- One needed a year: the driving gear of a small turntable, turned by a hobby servo.
- It sits on the servo's 20 mm disc horn, which has two M3 threads 14 mm apart and a centre screw with a 5.7 mm head. Datum: the horn's face, z = 0.
- It drives a 19-tooth wheel, module 2, 20° pressure angle, with its axis 33 mm away. The wheel's teeth are 0.15 mm thinner than standard, for half of the backlash. The wheel's teeth lie from z = 0.5 to 6.5.
- A turning disc closes the space at z = 6.5, screw heads included. Sideways there is 23 mm from the servo's axis.
- Servo torque: 0.45 N·m rated, 1.3 N·m at stall. Motion to and fro, about 244°.
- The centres may stray by a few tenths and must never bind.
- Dry room, greased.

A centre distance of 33 with module 2 and 19 teeth leaves 14 for the pinion: 28 mm pitch diameter and 32 over the tips, inside the 23 mm radius.

At stall the teeth carry 1.3 / 0.014 = 93 N. The gear is 3 mm thick, of which 2.5 mm meshes. With a form factor of 0.28 the root sees 93 / (2.5 × 2 × 0.28) = 66 MPa, about a third of the yield of 5052 sheet. The M3 button heads on top end at 4.65, clear of the disc at 6.5. A 5 mm gear would touch it.

For a single slow gear, laser cutting is enough and needs no hob. The teeth are thinned for 0.3 mm of backlash, which lets the centres close by 0.4 before they bind.

Two 3.1 mm holes centre the gear on the horn's screws, so they are drilled in a jig that locates on the teeth. The 6.5 mm middle hole only clears the centre screw.

The model, in build123d:

```python
"""Swing pinion."""

import math
from build123d import *

PLATE = 3  # the gear's thickness
CLOSE = {3: 3.1, 4: 4.1, 5: 5.1}  # drilled holes in which the screws locate the piece
MODULE, PRESSURE_ANGLE, BACKLASH = 2, 20, 0.3  # all gears; their centres may close by 0.4
HORN_R = 7
HORN_HOLES = [(-HORN_R, 0), (HORN_R, 0)]
HORN_PILOT = 6.5  # round the horn's centre screw
PINION_TEETH = 14


def polar(radius, angle):
    return (radius * math.cos(math.radians(angle)), radius * math.sin(math.radians(angle)))


def gear_tooth(teeth):
    """One involute tooth along x, with radial flanks down to the centre."""
    pitch = MODULE * teeth / 2
    base, tip = pitch * math.cos(math.radians(PRESSURE_ANGLE)), pitch + MODULE
    involute = lambda r: math.tan(math.acos(base / r)) - math.acos(base / r)
    half = lambda r: math.degrees((math.pi * MODULE - BACKLASH) / (4 * pitch) + involute(pitch) - involute(r))
    with BuildSketch(mode=Mode.PRIVATE) as tooth:
        with BuildLine():
            for side in (-1, 1):
                Polyline((0, 0), polar(base, side * half(base)))
                ThreePointArc(*[polar(r, side * half(r)) for r in (base, pitch + MODULE / 4, tip)])
            Line(polar(tip, -half(tip)), polar(tip, half(tip)))
        make_face()
    return tooth.sketch


def gear(teeth):
    """A whole wheel, with a tooth along -x."""
    root, tooth = MODULE * (teeth / 2 - 1.25), gear_tooth(teeth)
    with BuildSketch(mode=Mode.PRIVATE) as outline:
        Circle(root)
        with PolarLocations(0, teeth, 180):
            add(tooth)
        fillet([v for v in outline.vertices() if abs(v.Y) > 0.01 and abs(math.hypot(v.X, v.Y) - root) < 0.01], 0.3 * MODULE)
    return outline.sketch


with BuildPart() as pinion:
    extrude(gear(PINION_TEETH), amount=PLATE, dir=(0, 0, 1))
    Hole(HORN_PILOT / 2)
    with Locations(*HORN_HOLES):
        Hole(CLOSE[3] / 2)

result = pinion.part
```
